- Weather cover for a satellite antenna on a drone's nose, and the only thing that holds the antenna.
- The antenna is a cylinder, 20 mm across and 40 mm long. It must stand upright, with at least half its length above the nose's skin.
- It comes up through a 25 mm hole in a painted-look ASA skin that slopes 20° sideways. The cap sits on that slope, round the hole.
- No metal near the antenna.
- Full sun all season, pesticide mist, hosing.
- 2,000 a year, in the colour of the skin.

Sun and radio waves decide the material: ASA keeps its colour outdoors, lets the signal through and bonds well to a skin of the same plastic. It is coloured in the mass, so it needs no paint. Injection moulding gives a thin even wall at a few seconds' work.

The cap is a round cup, 36 mm across at the top, with 1° of draft and a 2.2 mm wall. Its rim is cut at the skin's 20°, so it sits tight on the slope while its axis stays upright. The mould parts along that slanted rim.

On its axis it stands 28 mm high. The antenna is glued under the roof, so 25.8 of its 40 mm stand above the skin. About 5.8 mm of air remains round it. The rim lands well outside the 25 mm hole and leaves a ring for the adhesive, which is also the seal. The top edge has a 2 mm radius.

The part in FreeCAD (millimetres):

```python
"""Antenna cap. Moulded apart from the hood and bonded to its shoulder"""

import FreeCAD as App
import Part
from FreeCAD import Vector
from math import degrees, radians, tan

HOOD_WALL = 2.2
HOOD_TOP = 620
ANTENNA_D = 36
ANTENNA_H = 28


def facet(corners, inside):
    """The normal of the plane through three corners, looking away from a point inside."""
    a, b, c = [Vector(*p) for p in corners]
    normal = (b - a).cross(c - a).normalize()
    return normal if normal.dot(a - Vector(*inside)) > 0 else -normal


IN_HOOD = (330, 0, 560)
SHOULDER = facet([(236, 101, HOOD_TOP), (403, 101, HOOD_TOP), (299, 183, 590)], IN_HOOD)


def cone(d, z0, z1, draft):
    """A drafted round body: d across at z0, narrowing toward z1, or widening if the draft is negative, as here."""
    height = abs(z1 - z0)
    return Part.makeCone(d / 2, d / 2 - height * tan(radians(draft)), height,
                         Vector(0, 0, z0), Vector(0, 0, z1 - z0))


def top_edge(shape):
    return max(shape.Edges, key=lambda e: e.CenterOfMass.z)


CAP_SLOPE = degrees(SHOULDER.getAngle(Vector(0, 0, 1)))

part = cone(ANTENNA_D, ANTENNA_H, -10, -1)
part = part.makeFillet(2, [top_edge(part)])

room = cone(ANTENNA_D - 2 * HOOD_WALL, ANTENNA_H - HOOD_WALL, -10, -1)
room = room.makeFillet(HOOD_WALL / 2, [top_edge(room)])

# everything below the sloping seat
below_seat = Part.makeBox(100, 100, 50, Vector(-50, -50, -50))
below_seat.rotate(Vector(0, 0, 0), Vector(1, 0, 0), -CAP_SLOPE)

result = part.cut(room).cut(below_seat)
Part.show(result)
```
